A telescopic boom hangs under a robot's flange on a carriage, and two upright side plates join the carriage's deck to the linear guides. Measured from the flange's centre, with depths below its face:

- deck edge, depth 93 to 113 mm: M10 screws at ±90 mm and 12 mm dowels at ±62 mm, all at depth 103
- runners on the guide blocks, upper face at depth 207: M8 screws from below at ±128 and ±222 mm
- drive shaft at 0, depth 176: a servo gearbox on one plate and a flange bearing on the other, both with M8 screws on a 70 mm square
- belt drums at ±171 mm, depth 178, on one plate only: 24 mm spigot, six M6 on a 40 mm circle

A rail runs straight below each plate, its top at depth 236. The extended boom loads each plate with about 1,100 N m in its own plane. 400 plates a year; mass counts against the payload.

One drawing can serve both plates if it is symmetrical and carries every hole pattern, and that is how I lay it out. The plate without drums keeps their holes.

It is 20 mm 6061-T6, laser-cut with stock. The edge that rests on the runners is then milled, since it sets how the guides align. The thickness leaves room for M8 threads in that edge.

The outline follows the load: 244 mm wide at the deck, 512 mm at the runners. In the middle a lobe drops to depth 232 to take the lower gearbox screws, which stops 4 mm above the rail. Four windows lighten the plate between deck, drums and drive.

If the screws slip, the dowels take the moment: 1,100 / 0.124 = 8.9 kN each. That is 8,900 / (12 × 20) = 37 MPa on the hole's wall, little for this alloy.

The drive shaft passes a 50 mm hole. Gearbox and bearing threads go into the plate itself, so no nuts are needed inside the carriage.

The model, in build123d:

```python
"""Carriage side. Drawn flat from the flange's centre: x runs along the boom and y is up, so depths below the flange's face are negative."""

import math
from build123d import *

PITCH = {3: 0.5, 4: 0.7, 5: 0.8, 6: 1, 8: 1.25, 10: 1.5, 12: 1.75, 16: 2, 20: 2.5, 24: 3}
TAP_DRILL = {3: 2.5, 4: 3.3, 5: 4.2, 6: 5, 8: 6.8, 10: 8.5, 12: 10.2, 16: 14, 20: 17.5, 24: 21}
CLEAR = {3: 3.4, 4: 4.5, 5: 5.5, 6: 6.6, 8: 9, 10: 11, 12: 13.5, 16: 17.5, 24: 25}
ADAPTER_H = 93
DECK_T = 20
SIDE_T = 20
RUNNER_T = 15
BEAM_TOP = -258
GUIDE_H = 36
RUNNER_Z = BEAM_TOP + GUIDE_H + RUNNER_T
ROLLERS = 12
TOOTH_PITCH = 32
RACK_H = 21
SERVO_HOLES = 70
DRUM_X = 171
DRUM_Z = -178
DRUM_PCD = 40
PINION_R = ROLLERS * TOOTH_PITCH / (2 * math.pi)
PINION_Z = BEAM_TOP + RACK_H + round(PINION_R)
UP = (0, 0, 1)
LEFT = (0, 1, 0)
RIGHT = (0, -1, 0)
FORE = (1, 0, 0)
BELOW = (Align.CENTER, Align.CENTER, Align.MAX)
CUT = Mode.SUBTRACT


def facing(x, y, z, way=UP):
    """The plane of a face that looks that way."""
    return Plane((x, y, z), x_dir=LEFT if way[0] else FORE, z_dir=way)


def polar(r, angle):
    return r * math.cos(math.radians(angle)), r * math.sin(math.radians(angle))


def spots(plane, points):
    return [Plane(plane.from_local_coords((u, v, 0)), x_dir=plane.x_dir, z_dir=plane.z_dir) for u, v in points]


def ring(plane, pcd, angles, start=0):
    """A bolt circle: so many holes, evenly spaced, or holes at these angles."""
    angles = [start + 360 * k / angles for k in range(angles)] if isinstance(angles, int) else angles
    return spots(plane, [polar(pcd / 2, a) for a in angles])


def along(plane, places):
    return spots(plane, [(x, 0) for x in places])


def grid(plane, u, v):
    return spots(plane, [(a * u / 2, b * v / 2) for a in (-1, 1) for b in (-1, 1)])


def lifted(planes, by):
    return [p.offset(by) for p in planes]


def holes(planes, d, depth, over=0):
    with Locations(*lifted(planes, over)):
        Cylinder(d / 2, depth + over, align=BELOW, mode=CUT)


def tapped(planes, m, depth, over=0):
    """Blind threads, drilled three pitches deeper."""
    holes(planes, m, depth, over)
    holes(planes, TAP_DRILL[m], depth + 3 * PITCH[m])


def corners(profile):
    """A profile's points, with a chamfer wherever a third number gives one."""
    points = []
    for k, (r, z, *size) in enumerate(profile):
        if not size or size[0] < 0:
            points.append((r, z))
            continue
        for near in (profile[k - 1], profile[(k + 1) % len(profile)]):
            share = size[0] / math.hypot(near[0] - r, near[1] - z)
            points.append((r + (near[0] - r) * share, z + (near[1] - z) * share))
    return points


def shaped(profile):
    """A face from points; a third number is a chamfer or, if negative, a radius."""
    face = Face(Wire.make_polygon(corners(profile)))
    face = face if face.normal_at().Z > 0 else Face(Wire.make_polygon(corners(profile)[::-1]))
    for u, v, *size in profile:
        if size and size[0] < 0:
            face = face.fillet_2d(-size[0], [face.vertices().sort_by_distance((u, v, 0))[0]])
    return face


def outline(circles, inset=0):
    """What a belt round these circles (u, v, r), taken anticlockwise, encloses; one of negative radius presses on the belt's back."""
    circles = [(Vector(u, v), r - inset) for u, v, r in circles]
    if len(circles) == 1:
        return Face(Wire.make_circle(circles[0][1], Plane(circles[0][0])))
    ways = [math.degrees(math.atan2((b - a).Y, (b - a).X) - math.acos((r - s) / (b - a).length)) for (a, r), (b, s) in zip(circles, circles[1:] + circles[:1])]
    edges = []
    for k, (a, r) in enumerate(circles):
        b, s = circles[(k + 1) % len(circles)]
        turn = (ways[k] - ways[k - 1]) % math.copysign(360, r)
        edges.append(Edge.make_three_point_arc(*(a + Vector(polar(r, ways[k - 1] + turn * f)) for f in (0, 0.5, 1))))
        edges.append(Edge.make_line(a + Vector(polar(r, ways[k])), b + Vector(polar(s, ways[k]))))
    return Face(Wire(edges))


DECK_SIDE_X, DECK_DOWEL_X, RUNNER_SCREW_X = (-90, 90), (-62, 62), (128, 222)

with BuildPart() as p:
    half = [(56, -232, -4), (56, RUNNER_Z, -10), (256, RUNNER_Z), (256, RUNNER_Z + 10), (205, -132, -40), (150, -126, -20), (122, -ADAPTER_H, -8)]
    extrude(shaped(half + [(-x, *rest) for x, *rest in half[::-1]]), SIDE_T)
    top = facing(0, 0, SIDE_T)
    holes(spots(top, [(0, PINION_Z)]), 50, SIDE_T)
    holes(grid(facing(0, PINION_Z, SIDE_T), SERVO_HOLES, SERVO_HOLES), 8, SIDE_T)
    holes(along(facing(0, -ADAPTER_H - DECK_T / 2, SIDE_T), DECK_SIDE_X), CLEAR[10], SIDE_T)
    holes(along(facing(0, -ADAPTER_H - DECK_T / 2, SIDE_T), DECK_DOWEL_X), 12, SIDE_T)
    for s in (-1, 1):
        holes(spots(top, [(s * DRUM_X, DRUM_Z)]), 24, SIDE_T)
        holes(ring(facing(s * DRUM_X, DRUM_Z, SIDE_T), DRUM_PCD, 6), CLEAR[6], SIDE_T)
        for window in ([(74, -138, 11), (112, -146, 11)], [(72, -178, 11), (100, -182, 9)]):
            extrude(outline([(s * x, z, r) for x, z, r in window]), SIDE_T, mode=CUT)
        tapped(along(facing(0, RUNNER_Z, SIDE_T / 2, RIGHT), [s * x for x in RUNNER_SCREW_X]), 8, 14)

result = p.part
```
